- Closes the rear of a small spindle motor and holds the shaft's tail bearing. 300 a year.
- Datum: the housing's rear face, on the shaft axis.
- Housing: 60 mm wide, flat sides 38 mm high, roof and belly sloping to an R25 crown; the cover sits flush. Bore 45 H7 with an O-ring in its chamfer. M3 threads at ±26.2 mm across, ±16.5 mm up.
- Bearing 19 x 6 mm, from 3 mm inside the datum; its outer ring slides. A wave spring behind it, 18.5 x 15.5 mm, is 2 mm long as fitted.
- The shaft ends 12 mm behind the datum. A box spanner must reach it; a plug for a 14 mm hole closes the access.
- Three 3 mm air ducts open 26.5 mm to one side, at heights 0, -5 and -10 mm. Air from the first returns through the second; the third vents rearward.
- Loads: 180 N across the bearing, 300 N by hand on top. Dust and mist outside.

The bearing has to line up with the housing's bore, so I put a 44.98 mm spigot, 3 mm long, and the 19.01 mm bearing seat on one piece and cut both in one set-up. Milling 6061-T6 flat bar does this without tooling, and anodising protects the outside.

The body is 13.5 mm thick, which sinks the shaft's end 1.5 mm below the rear face. The seat is 8 mm deep: 6 for the bearing and 2 for its spring. Behind it a 14 mm well takes spanner and plug. The bearing sits in a 24 mm boss with a 2.5 mm wall. Around the boss a recess of 40 mm diameter leaves a 4 mm rear wall and saves about 27 g.

A slot 2.5 mm deep in the joint face turns the air from the first duct into the second, and a 3 mm hole vents the third. The corner screw heads sit in notches 2.5 mm deep.

The part in CadQuery (millimetres):

```python
"""Rear cover. z = 0 is the housing's rear face; +z points into the housing, and +y points down."""

from math import sqrt
import cadquery as cq

BODY_W, SIDE_H = 60, 38  # the belly mirrors the roof
CROWN_R, CROWN_W, BLEND_R = 25, 23, 10
COVER_L = 13.5
CORNER_Y, CORNER_Z, NOTCH_R = 26.2, 16.5, 3.2
COVER_NOTCH = 2.5
M3_CLEAR = 3.4
SPIGOT_L, SPIGOT_PLAY = 3, 0.02
COVER_RECESS, COVER_BOSS, COVER_WALL = 40, 24, 4
WELL_D = 14  # a box spanner goes in here to hold the shaft at a tool change
DUCT_D, DUCT_Y, DUCT_PITCH, CHANNEL_H = 3, 26.5, 5, 2.5  # three passes along the near wall, then out at the rear
TAIL_BEARING = (7, 19, 6, 3)  # 607 in the cover, which steadies rotor and spanner; its outer ring slides
TAIL_SEAT = TAIL_BEARING[1] + 0.01
TAIL_SPRING_L = 2
STATOR_D = 45
CORNERS = [(y, z) for y in (-CORNER_Y, CORNER_Y) for z in (-CORNER_Z, CORNER_Z)]
DUCTS = [(-DUCT_Y, -k * DUCT_PITCH) for k in range(3)]
COVER_DUCTS = [(y, -z) for y, z in DUCTS]


def body(length):
    x, y = CROWN_W / 2, sqrt(CROWN_R**2 - (CROWN_W / 2) ** 2)
    return (
        cq.Workplane("XY")
        .moveTo(BODY_W / 2, -SIDE_H / 2)
        .lineTo(BODY_W / 2, SIDE_H / 2)
        .lineTo(x, y)
        .threePointArc((0, CROWN_R), (-x, y))
        .lineTo(-BODY_W / 2, SIDE_H / 2)
        .lineTo(-BODY_W / 2, -SIDE_H / 2)
        .lineTo(-x, -y)
        .threePointArc((0, -CROWN_R), (x, -y))
        .close()
        .extrude(length)
        .edges("|Z")
        .edges(cq.selectors.BoxSelector((-CROWN_W, -BODY_W, -BODY_W), (CROWN_W, BODY_W, BODY_W)))
        .fillet(BLEND_R)
    )


def corner_notches():
    return (
        cq.Workplane("XY", origin=(0, 0, -COVER_L))
        .rarray(2 * (CORNER_Y + 2 * NOTCH_R), 2 * (CORNER_Z + 2 * NOTCH_R), 2, 2)
        .rect(6 * NOTCH_R, 6 * NOTCH_R)
        .extrude(COVER_NOTCH)
        .edges("|Z")
        .fillet(NOTCH_R)
    )


def channel(start, end):
    """Turns the cooling air from one duct into the next."""
    return (
        cq.Workplane("XY")
        .center((start[0] + end[0]) / 2, (start[1] + end[1]) / 2)
        .slot2D(DUCT_PITCH + DUCT_D, DUCT_D, 90)
        .extrude(-CHANNEL_H)
    )


spigot = cq.Workplane("XY").circle((STATOR_D - SPIGOT_PLAY) / 2).extrude(SPIGOT_L)

cover = (
    body(-COVER_L)
    .cut(corner_notches())
    .union(spigot)
    .faces(">Z")
    .workplane(origin=(0, 0, 0))
    .circle(COVER_RECESS / 2)
    .circle(COVER_BOSS / 2)
    .cutBlind(COVER_WALL - COVER_L - SPIGOT_L)
    .faces(">Z")
    .workplane(origin=(0, 0, 0))
    .cboreHole(WELL_D, TAIL_SEAT, TAIL_BEARING[2] + TAIL_SPRING_L)
    .pushPoints(CORNERS)
    .hole(M3_CLEAR)
    .pushPoints([COVER_DUCTS[2]])
    .hole(DUCT_D)
    .cut(channel(*COVER_DUCTS[:2]))
)

result = cover
```
